Posts that carry a conveyor's side guides stand on brackets, and each bracket is held to the frame by two M6 screws 28 mm apart. This part is what the screws pull against. It sits in a slot along the frame's side with an 8 mm mouth, lips 2.5 mm thick, and a space behind them 12.4 mm high and 9 mm deep.

Other parts close the slot's ends, so the bar must go in and out through the mouth, anywhere along the frame. The screws reach 8.5 mm past the inside of the lips. When goods lean on the guide, each screw is pulled outward with about 250 N on top of its tightening force. There is room for a length of 60 mm. Yearly need: 4,000.

To enter an 8 mm mouth and then grip behind it, the bar goes in on edge and is rolled upright. Its section is 11 × 6 mm: on edge, 6 mm passes the mouth, and the 11 mm fits the 11.5 mm from the frame's face to the slot's floor. Upright, it overlaps each lip by 1.5 mm.

A plain bar of this section measures 12.5 mm over its diagonal, more than the slot's height. Bevels of 3.5 mm along both back edges take off the corners that would catch.

The two M6 threads run right through. The bevels cut into their last 1 mm, and the 5 mm of whole thread left is ample in mild steel for 250 N plus tightening. The bar is 46 mm long, 9 mm past each screw. It is sawn from bright flat bar, drilled, bevelled, tapped and blackened.

CAD program (CadQuery, mm):

```python
"""Guide bar."""

import cadquery as cq

HEIGHT, THICKNESS, BEVEL = 11, 6, 3.5  # height, thickness and the bevel by which a bar rolls in through the slot's mouth
BRACKET_PITCH = 28

result = (
    cq.Workplane("XY")
    .box(BRACKET_PITCH + 18, HEIGHT, THICKNESS, centered=(True, True, False))
    .translate((0, 0, -THICKNESS))
    .edges("|X and <Z")
    .chamfer(BEVEL)
    .cut(
        cq.Workplane("XY")
        .pushPoints([(-BRACKET_PITCH / 2, 0), (BRACKET_PITCH / 2, 0)])
        .circle(3)
        .extrude(-THICKNESS)
    )
)
```
